- Lets a 53 g toy jet roll when someone pushes it over a table or floor; three per toy, 300,000 a year.
- Datum: the middle of the axle.
- It turns on a fixed steel pin, 1.5 mm in diameter, without oil.
- The fork's cheeks stand 2.5 mm to each side of the datum, and its bridge is 6.1 mm above.
- The toy should stand as high off the floor as this fork allows.
- Load: 1 N in a hard landing.
- It shows from the side and should look like an aircraft wheel, not a disc.
- Mass counts, since it flies along.

Running dry on steel at low load suits polypropylene, and one injection-moulded piece needs no separate tyre or bush.

To stand as high as possible, the wheel takes most of the room under the bridge: 11 mm across leaves 0.6 mm of clearance. The tread is only 2 mm wide, to save mass. The hub is 4.6 mm wide, which keeps the wheel upright between the cheeks with 0.2 mm of play on each side.

The bore is 1.7 mm, 0.2 mm over the pin, so it turns freely even with moulding scatter. Under 1 N the bearing pressure is 1/(1.5 × 4.6) = 0.14 MPa, which is very low.

Five spokes, 0.9 mm wide and 1.4 mm thick, join the hub to a rim 0.9 mm thick. They give the look of an aircraft wheel and leave out about half of a solid disc's mass. The shape is the same on both sides of its middle plane, where the tool parts.

CAD program (FreeCAD, mm):

```python
"""Wheel. The origin is the middle of the axle, which runs along z here and lies level in the toy."""

import FreeCAD as App
import Part
from FreeCAD import Vector

WHEEL_D, WHEEL_W, RIM_T, SPOKES, SPOKE_W, SPOKE_T = 11, 2, 0.9, 5, 0.9, 1.4
WHEEL_HUB_D, WHEEL_HUB_W, PIN_D, PIN_PLAY = 3.4, 4.6, 1.5, 0.2

wheel = Part.makeCylinder(WHEEL_D / 2, WHEEL_W, Vector(0, 0, -WHEEL_W / 2))
wheel = wheel.cut(Part.makeCylinder(WHEEL_D / 2 - RIM_T, WHEEL_W + 2, Vector(0, 0, -WHEEL_W / 2 - 1)))
outer_edges = [e for e in wheel.Edges
               if isinstance(e.Curve, Part.Circle) and abs(e.Curve.Radius - WHEEL_D / 2) < 1e-4]
wheel = wheel.makeFillet(0.4, outer_edges)

spoke = Part.makeBox(WHEEL_D / 2 - RIM_T / 2, SPOKE_W, SPOKE_T, Vector(0, -SPOKE_W / 2, -SPOKE_T / 2))
spokes = [spoke.rotated(Vector(0, 0, 0), Vector(0, 0, 1), i * 360 / SPOKES) for i in range(SPOKES)]
hub = Part.makeCylinder(WHEEL_HUB_D / 2, WHEEL_HUB_W, Vector(0, 0, -WHEEL_HUB_W / 2))
wheel = wheel.multiFuse(spokes + [hub]).removeSplitter()

hole = Part.makeCylinder((PIN_D + PIN_PLAY) / 2, WHEEL_HUB_W + 2, Vector(0, 0, -WHEEL_HUB_W / 2 - 1))
wheel = wheel.cut(hole)

result = wheel
Part.show(result)
```
